A care robot's trunk stands on a pedestal that should read as two legs. It hides a steel frame and carries the trunk's shell, but not head or arms.

Measure from the centre of its underside, x sideways, y backward. It stands on a flat hood. M5 screws come up at (±60, ±65) through 12 mm metal spacers that end flush with the hood, and 4 mm pins at (0, ±65). The rear pin is the one from which the shell should grow; the screws pass the frame's plate in slots that point at it, with 1.5 mm of travel each way. The trunk's underside is 240 mm up, 362 x 250 mm, with an opening of 250 x 150 mm, corners 30 mm, in which the pedestal is to be centred and joined for good.

The part is lowered over the finished frame, whose largest plate above the hood is 150 x 46 mm, and the harness comes up inside too.

Staff push the switched-off robot here with about 80 N. Damp warmth and disinfectant. Yearly need: 200.

This is a hollow, closed form with a modest load, so I make it in rotomoulded PA6, 3 mm thick and painted. It widens from 240 x 190 mm at the foot to 334 x 236 mm under the trunk. A groove 9 mm deep down the front and back turns the box into two legs and stiffens both faces. The mould parts into front and back.

A collar of 248 x 148 mm rises 12 mm into the trunk's opening. It centres the joint and leaves 1 mm all round for adhesive.

The underside is routed open to 170 x 104 mm, so the frame's 150 x 46 mm plate passes with at least 10 mm on each side. Countersunk holes take four M5 rivet nuts, whose heads bear on the metal spacers. The rear pin has a round hole and the front one a slot with 1.5 mm of travel each way: at 0.9% swelling, the 130 mm between them grows 1.2 mm.

The model, in CadQuery:

```python
"""Leg pedestal. x and y are the brief's, but z counts from the floor: the underside lies at z = 383."""

import cadquery as cq

SIDES = (-1, 1)
WALL = 3
BASE_TOP = 383
HIP_Z = 623
LEG_ROWS = ((BASE_TOP, 240, 190, 42), (503, 294, 220, 46), (HIP_Z, 334, 236, 50))  # z, width, depth, corner
GROOVE_R, GROOVE_DEEP = 24, 9
DOWEL_HOLE = 4.3
ANCHOR = (0, 65)
SWELL = 3
COLLAR, COLLAR_H, COLLAR_WAY = (248, 148, 29), 12, (226, 126, 18)  # the legs' collar stands in the torso
WAIST_BOLTS, WAIST_WAY = (120, 130), (170, 104, 12)
NUT_HOLE, NUT_SINK = 7, 8.4  # rivet nuts: hole, countersink
HOLE_DEEP = WALL + 3


def rounded(width, height, corner):
    return cq.Sketch().rect(width, height).vertices().fillet(corner)


def leg_section(z, width, depth, corner, wall):
    """Two legs side by side: a rounded box with a groove before and behind."""
    groove_y = depth / 2 + GROOVE_R - GROOVE_DEEP
    reach = GROOVE_R + wall
    return (
        rounded(width - 2 * wall, depth - 2 * wall, corner - wall)
        .reset()
        .push([(0, s * groove_y) for s in SIDES])
        .circle(reach, mode="s")
        .reset()
        .vertices(cq.selectors.BoxSelector((-reach, -depth, -1), (reach, depth, 1)))
        .fillet(6 - wall)
        .reset()
        .moved(cq.Location(cq.Vector(0, 0, z)))
    )


def legs_body(wall=0.0):
    body = cq.Workplane("XY").placeSketch(*[leg_section(*row, wall) for row in LEG_ROWS]).loft()
    if wall:
        body = body.intersect(
            cq.Workplane("XY", origin=(0, 0, BASE_TOP + wall))
            .box(400, 400, HIP_Z - BASE_TOP - 2 * wall, centered=(True, True, False))
        )
    foot = HIP_Z - wall
    body = body.union(
        cq.Workplane("XY", origin=(0, 0, foot))
        .placeSketch(rounded(COLLAR[0] - 2 * wall, COLLAR[1] - 2 * wall, COLLAR[2] - wall))
        .extrude(COLLAR_H)
    )
    if wall:
        x, y = COLLAR[0] / 2, COLLAR[1] / 2
        body = body.edges(cq.selectors.BoxSelector((-x, -y, foot - 1), (x, y, foot + 1))).fillet(wall)
    return body.edges(">Z").fillet(6 - wall)


# level planes: the underside as seen from below, and the collar's top
SOLE = cq.Workplane(cq.Plane((0, 0, BASE_TOP), (1, 0, 0), (0, 0, -1)))
COLLAR_TOP = cq.Workplane("XY", origin=(0, 0, HIP_Z + COLLAR_H))

skin = legs_body().cut(legs_body(WALL))

# openings to the base and to the torso
skin = skin.copyWorkplane(SOLE).placeSketch(rounded(*WAIST_WAY)).cutBlind(-(WALL + 1))
skin = skin.copyWorkplane(COLLAR_TOP).placeSketch(rounded(*COLLAR_WAY)).cutBlind(-(WALL + 1))

# dowels: a round hole at the anchor, and a slot that points at it
skin = skin.copyWorkplane(SOLE).pushPoints([(0, -ANCHOR[1])]).hole(DOWEL_HOLE, HOLE_DEEP)
skin = (
    skin.copyWorkplane(SOLE)
    .pushPoints([(0, ANCHOR[1])])
    .slot2D(SWELL + DOWEL_HOLE, DOWEL_HOLE, 90)
    .cutBlind(-(WALL + 1))
)

# rivet nuts for the waist bolts, in 90 degree countersinks
skin = skin.copyWorkplane(SOLE).rarray(*WAIST_BOLTS, 2, 2).cskHole(NUT_HOLE, NUT_SINK, 90, HOLE_DEEP)

result = skin
```
